The central box of a tracked trailer mover joins two track units and carries the tow tower, battery and electronics. Heights are from the ground, lengths from the box's middle, widths from its centre plane.
- Tower plate, 89 × 126 × 6 mm: underside at 161, centred 100 ahead; four M4 screws at ±42.5 across, ±28.5 along. It brings 4.4 kN down and a 2.7 kN pull.
- Track plates at ±56: 20 mm cross bars at ±84, height 60; M6 screws at ±148, height 110, from outside, and ±200, height 28.5, from inside.
- Track fittings reach in to ±51.6 at heights 48 to 105. Belts run beyond ±68, up to 143 high.
- Motor-lead grommets: 20 mm holes, 4 mm panel, at ±206, height 57.
- Battery 72 × 56 mm, from the rear, and tray 92 × 2 mm: undersides at 77. Tray screws M3 at ±40, height 91.5, front end.
- End caps at ±222: M4 at ±52, heights 40 and 153.
- Rain. 1,000 a year.

Almost everything here slides in lengthwise or bolts to the sides, so one constant section can do the work. I extrude it in 6063-T6, saw it to 444 mm, drill it and anodise it.

The tower plate slides into a 6.4 mm slot in the deck, under lips that hold it down. The pull runs along the slot, so the four M4 screws take all 2.7 kN of it in shear: 675 N each, or 77 MPa, which steel screws bear easily. They end blind with 1.4 mm of metal left, and rain can't follow them inside.

The walls are 4 mm and stand at ±51, which clears the track fittings by 0.6 mm. Only a foot and a 10 mm rib step out to ±56 and meet the track plates. Behind the rib the metal is 9 mm thick, enough for the M6 threads.

Inside, ledges carry the battery and tray, and others guide the pack sideways and from above. The side guides are 7 mm thick so their front ends take the tray's M3 threads.

Hollow wings reach over the belts with their undersides at 146, 3 mm above the highest tread.

CAD program (CadQuery, mm):

```python
"""Body. X is across the machine, Y up from the ground, Z toward the front from the box's middle.

In the constants' names, Y is a length, positive to the rear, and Z a height.
"""

import math
import cadquery as cq

SIDES = (1, -1)  # left and right track
ENDS = (-1, 1)  # front and rear
AXLE_Z = 69
DRUM_Y = 206
INNER_X = 56
PLATE_R = 47
CROSS_D, CROSS_Y, CROSS_Z = 20, 84, 60
FRAME_SCREW_Y = 148
FRAME_SCREW_Z = 110
LIP_SCREW_Y, LIP_SCREW_Z = 200, 28.5  # these hold the inner plate beside each drum
CABLE_Z = 57
GROMMET_HOLE = 20
BODY_L, BODY_X, BODY_T = 444, 51, 4
BODY_Z, DECK_Z = 35, 172
FOOT_TOP, FOOT_IN = 46, 45
LIP_Z = AXLE_Z - PLATE_R
SHOULDER_X = 54  # the wall steps out under the wings, and backs the caps' cheeks
SEAT_RIB = 10
WING_X, WING_Z, WING_T = 94.5, 146, 3
WING_ROOT, WING_DROP = 46, 22.5
FLUTES, FLUTE_D, FLUTE_DEEP, FLUTE_FROM, FLUTE_STEP = 7, 5, 0.6, 0.07, 0.085
CHANNEL_X, CHANNEL_Z, SLOT_X, SLOT_H = 38.5, 161, 45, 6.4
RAIL_X, RAIL_Z, RAIL_T, GUIDE_PLAY = 30, 77, 3, 0.5
GUIDE_Z, GUIDE_T = 91.5, 7  # the battery's side guides, whose front ends take the tray's screws
TRAY_RIB_X, TRAY_RIB_T, TRAY_LIFT = 44, 2, 0.4  # the tray slides under this rib
CAP_SCREW_X, CAP_SCREW_ZS, CAP_TAP_L = 52, (40, 153), 14
PACK_W = 72
PACK_H = 56
TRAY_T = 2
TRAY_SCREW_X = 40
TRAY_TAP_L = 8
TOWER_Y = -100
DECK_SCREW, DECK_FIT = (42.5, 28.5), 4.3
DECK_PORT_X, DECK_TAP_L = 38, 10.5  # the deck's screws end blind in a rib, so no rain follows them in
CLEAR = {3: 3.4, 4: 4.5, 5: 5.5, 6: 6.6, 8: 9}  # ISO 273 clearance holes
PITCH = {3: 0.5, 4: 0.7, 5: 0.8, 6: 1, 8: 1.25}
SPARE = 3  # pitches of drilled hole under a thread


def polar(radius, angle):
    return radius * math.cos(math.radians(angle)), radius * math.sin(math.radians(angle))


def corners(x, y):
    return [(a * x, b * y) for a in (1, -1) for b in (1, -1)]


CAP_HOLES = [(s * CAP_SCREW_X, z) for z in CAP_SCREW_ZS for s in SIDES]


def tapped(places, d, thread, way=(0, 0, -1), spare=SPARE):
    """Blind tapped holes: the thread, then the tap drill with its point."""
    core, deep = (d - PITCH[d]) / 2, thread + spare * PITCH[d]
    hole = (
        cq.Workplane("XZ")
        .polyline([(0, 0), (d / 2, 0), (d / 2, thread), (core, thread), (core, deep), (0, deep + 0.6 * core)])
        .close()
        .revolve(360, (0, 0), (0, 1))
        .val()
    )
    return cq.Workplane().newObject([hole.moved(cq.Plane(origin=place, normal=way).location) for place in places])


INSIDE_X = BODY_X - BODY_T
CEILING_Z = CHANNEL_Z - BODY_T
DECK_HOLES = [(x, TOWER_Y + y) for x, y in corners(*DECK_SCREW)]
SIDE_HOLES = [
    (e * y, z, d)
    for y, z, d in (
        (CROSS_Y, CROSS_Z, CROSS_D + 0.2),
        (DRUM_Y, CABLE_Z, GROMMET_HOLE),
        (FRAME_SCREW_Y, FRAME_SCREW_Z, 6),
        (LIP_SCREW_Y, LIP_SCREW_Z, CLEAR[6]),
    )
    for e in ENDS
]


def wing_arc(out=0.0, along=(0, 0.5, 1)):
    """Points along the wing's top, from the tip (0) to the root (1), so far outside it."""
    radius = ((WING_X - WING_ROOT) ** 2 + WING_DROP**2) / (2 * WING_DROP)
    tip = math.degrees(math.asin((WING_X - WING_ROOT) / radius))
    return [(WING_ROOT + x, DECK_Z - radius + y) for x, y in (polar(radius + out, 90 - tip * (1 - u)) for u in along)]


def half_body():
    """The left half of the body, before its holes."""
    tip, mid, root = wing_arc()
    rib, guide, keeper = SEAT_RIB / 2, PACK_W / 2 + GUIDE_PLAY, RAIL_Z + PACK_H + GUIDE_PLAY
    port, upper = (CAP_SCREW_X + 5, CAP_SCREW_ZS[1] + 5), SHOULDER_X - BODY_T
    ledge = lambda wall, x, z, thick: [(wall, z), (x, z), (x, z + thick), (wall, z + thick)]
    end = (0, 0, -BODY_L / 2)

    half = (
        cq.Workplane("XY", origin=end)
        .polyline([
            root, (CHANNEL_X, DECK_Z), (CHANNEL_X, CHANNEL_Z + SLOT_H), (SLOT_X, CHANNEL_Z + SLOT_H), (SLOT_X, CHANNEL_Z), (0, CHANNEL_Z),
            (0, BODY_Z), (INNER_X - BODY_T, BODY_Z), (INNER_X - BODY_T, LIP_Z), (INNER_X, LIP_Z), (INNER_X, FOOT_TOP), (BODY_X, FOOT_TOP),
            (BODY_X, FRAME_SCREW_Z - rib), (INNER_X, FRAME_SCREW_Z - rib), (INNER_X, FRAME_SCREW_Z + rib), (SHOULDER_X, FRAME_SCREW_Z + rib),
            (SHOULDER_X, WING_Z), (WING_X, WING_Z), tip,
        ])
        .threePointArc(mid, root)
        .close()
        .extrude(BODY_L)
    )

    # the room, with the battery's rails, guides and keepers
    room = (
        cq.Workplane("XY", origin=end)
        .polyline([
            (0, BODY_Z + BODY_T), (FOOT_IN, BODY_Z + BODY_T), (INSIDE_X, BODY_Z + BODY_T + 2),
            *ledge(INSIDE_X, RAIL_X, RAIL_Z - RAIL_T, RAIL_T),
            *ledge(INSIDE_X, TRAY_RIB_X, RAIL_Z + TRAY_T + TRAY_LIFT, TRAY_RIB_T),
            *ledge(INSIDE_X, guide, GUIDE_Z - GUIDE_T / 2, GUIDE_T),
            (INSIDE_X, FRAME_SCREW_Z + rib), (upper, FRAME_SCREW_Z + rib + BODY_T),
            *ledge(upper, RAIL_X, keeper, RAIL_T),
            (upper, WING_Z), (DECK_PORT_X, WING_Z), (DECK_PORT_X, CEILING_Z), (0, CEILING_Z),
        ])
        .close()
        .extrude(BODY_L)
    )

    # the hollow in the wing
    cell = wing_arc(-(WING_T + 0.3), (0.15, 0.55, 0.95))
    hollow = (
        cq.Workplane("XY", origin=end)
        .moveTo(*cell[0])
        .threePointArc(cell[1], cell[2])
        .lineTo(cell[2][0], port[1] + 2)
        .lineTo(port[0] - 2, port[1])
        .lineTo(port[0], port[1] - 2)
        .lineTo(port[0], WING_Z + WING_T)
        .lineTo(cell[0][0], WING_Z + WING_T)
        .close()
        .extrude(BODY_L)
    )

    half = (
        half.cut(room)
        .cut(hollow)
        .edges("|Z")
        .filter(lambda e: e.Center().x > 1 and (e.Center() - cq.Vector(*root)).Length > 0.1)
        .fillet(0.6)
    )

    along = [FLUTE_FROM + k * FLUTE_STEP for k in range(FLUTES)]
    for x, y in wing_arc(FLUTE_D / 2 - FLUTE_DEEP, along):
        half = half.cut(cq.Workplane("XY", origin=(x, y, -BODY_L / 2)).circle(FLUTE_D / 2).extrude(BODY_L))
    return half


body = half_body().mirror("YZ", union=True)
for y, z, d in SIDE_HOLES:
    body = body.cut(cq.Workplane("YZ", origin=(-INNER_X, z, -y)).circle(d / 2).extrude(2 * INNER_X))
body = body.cut(tapped([(s * TRAY_SCREW_X, GUIDE_Z, BODY_L / 2) for s in SIDES], 3, TRAY_TAP_L))
body = body.cut(
    cq.Workplane("XZ", origin=(0, DECK_Z, 0))
    .pushPoints([(x, -y) for x, y in DECK_HOLES])
    .circle(DECK_FIT / 2)
    .extrude(DECK_Z - CHANNEL_Z - 1)
)
body = body.cut(tapped([(x, CHANNEL_Z, -y) for x, y in DECK_HOLES], 4, DECK_TAP_L, (0, -1, 0)))
for e in ENDS:
    body = body.cut(tapped([(x, z, e * BODY_L / 2) for x, z in CAP_HOLES], 4, CAP_TAP_L, (0, 0, -e)))

result = body
```
